Two shafts must turn as one, so that both ends of a moving bridge keep level.

- Both shafts are 20 mm in diameter, in line, with 1.5 mm between their ends.
- Each has a parallel key, 6 x 6 x 32 mm, whose middle lies 19 mm from the shaft's end. It stands 2.5 mm proud.
- On one side a bearing hub begins 38 mm from the shaft's end; on the other the shaft is free.
- The pinions at the two ends must stay in step, tooth for tooth.
- Worst torque: 102 N m, if one pinion takes the drive's whole peak. Speed: 38 rpm, both ways.
- It must not creep along the shafts, and must come off for transport.
- Outdoors, in spray.
- 40 a year.

A flexible or clamping coupling could slip or wind up, and the pinions would lose step. A rigid keyed sleeve cannot slip, and the shafts are already in line.

The sleeve is turned from stainless 303, which machines well and needs no coating in the bore. It is 74 mm long: about half covers each shaft and the whole of its key, and it ends 1 mm short of the bearing hub.

At 102 N m a key carries 10.2 kN. Over 26 mm of straight flank and 2.5 mm of height that is 157 MPa, which 303 can bear. The outside diameter of 35 mm leaves 4.7 mm of metal over the keyway.

One keyway is broached right through, so both keys line up. Two M6 set screws, a quarter of the length from each end and opposite the keyway, stop the sleeve from creeping.

CAD program (build123d, mm):

```python
"""Shaft coupling."""

from build123d import *

SHAFT_D = 20
KEY = 6
KEY_HUB = 2.8
COUPLING = (35, 74)
X = Vector(1, 0, 0)
DOWN = (Align.CENTER, Align.CENTER, Align.MAX)


def facing(origin, z):
    """A place whose Z points along z."""
    return Location(Plane(tuple(origin), z_dir=tuple(z)))


def bore(spots, d, depth):
    """A hole below each spot, whose Z points out of the face."""
    with Locations(*spots):
        Cylinder(d / 2, depth, align=DOWN, mode=Mode.SUBTRACT)


def turned(profile):
    """The half section through (diameter, z) points, to be revolved about Z."""
    with BuildSketch(Plane.XZ) as half:
        Polygon(*[(d / 2, z) for d, z in profile], align=None)
    return half.sketch


def hub_keyway(length):
    """As far as this on each side of z = 0."""
    Box(SHAFT_D / 2 + KEY_HUB, KEY, 2 * length, align=(Align.MIN, Align.CENTER, Align.CENTER), mode=Mode.SUBTRACT)


def coupling_profile():
    d, long = COUPLING
    return [(d - 2, 0), (d, 1), (d, long - 1), (d - 2, long)], [(SHAFT_D + 1, 0), (SHAFT_D + 0.02, 0.5), (SHAFT_D + 0.02, long - 0.5), (SHAFT_D + 1, long)]


outside, inside = coupling_profile()
with BuildPart() as sleeve:
    revolve(turned(outside + inside[::-1]), Axis.Z)
    hub_keyway(COUPLING[1])
    bore([facing((-COUPLING[0] / 2, 0, COUPLING[1] * k / 4), -X) for k in (1, 3)], 6, COUPLING[0] / 2)

result = sleeve.part
```
